A truck charges through two copper bars on the face of a plastic block. Each bar is held by two M6 brass studs that run through the block to nuts behind it, and one stud of each pair carries 60 A. Plastic creeps, and a joint clamped on it would loosen and heat up.

Design the piece that keeps the clamping force out of the plastic:
- from the bar's back to the block's back face is 39 mm;
- behind the block sits an 18 mm washer;
- the block can spare a hole of up to 14 mm round each stud;
- a tightened stud pulls with about 4 kN;
- indoor use, with years between retightening;
- 1,200 pieces a year.

The clamping force needs a metal path from bar to washer, so I put a plain tube round each stud, 39.2 mm long. Bar, tube, washer and nut form one metal stack, with the block only keeping it in place.

A tube of 39 mm wouldn't ensure that, because it would be no longer than the block is thick. A block 0.1 mm over size would take the force first, and its creep would slacken a stud that 4 kN stretches by only about 0.09 mm. So the tube is 0.2 mm longer, with a tolerance of ± 0.05 mm, and I ask the block's designer to hold the block to 39 ± 0.1 mm there. The tube then always stands proud, by 0.05 mm at least, and 4 kN shortens it by only 0.02 mm. At most it stands 0.35 mm proud, and the bar can shift that far in the block.

Brass suits both jobs: it conducts, so the tube helps the stud carry current, and it expands with the brass stud, so heating doesn't slacken the joint. The free-cutting grade C360 is faced and drilled from bar in one chucking.

The bore is 6.6 mm, a normal clearance for M6. The outside is 12 mm, which fits the room and leaves 79 mm² of section. At 4 kN that is 51 MPa, far from yielding. There is no flange or step, so the tube can go in either way round.

CAD program (build123d, mm):

```python
"""Contact sleeve."""

from build123d import *

CLEAR = {3: 3.4, 4: 4.5, 5: 5.5, 6: 6.6, 8: 9, 10: 11}  # clearance holes by thread
CHARGER_SIZE = (124, 130, 42)
CONTACT_SUNK = 3
CONTACT_Z = CHARGER_SIZE[2] - CONTACT_SUNK
CONTACT_SLEEVE = 12
SLEEVE_PROUD = 0.2  # longer than the block is thick, so that no plastic is clamped; the length is held to ± 0.05
BASE = (Align.CENTER, Align.CENTER, Align.MIN)
bore = CLEAR[6]
outside = CONTACT_SLEEVE
height = CONTACT_Z + SLEEVE_PROUD

with BuildPart() as part:
    Cylinder(outside / 2, height, align=BASE)
    Cylinder(bore / 2, height, align=BASE, mode=Mode.SUBTRACT)

result = part.part
```
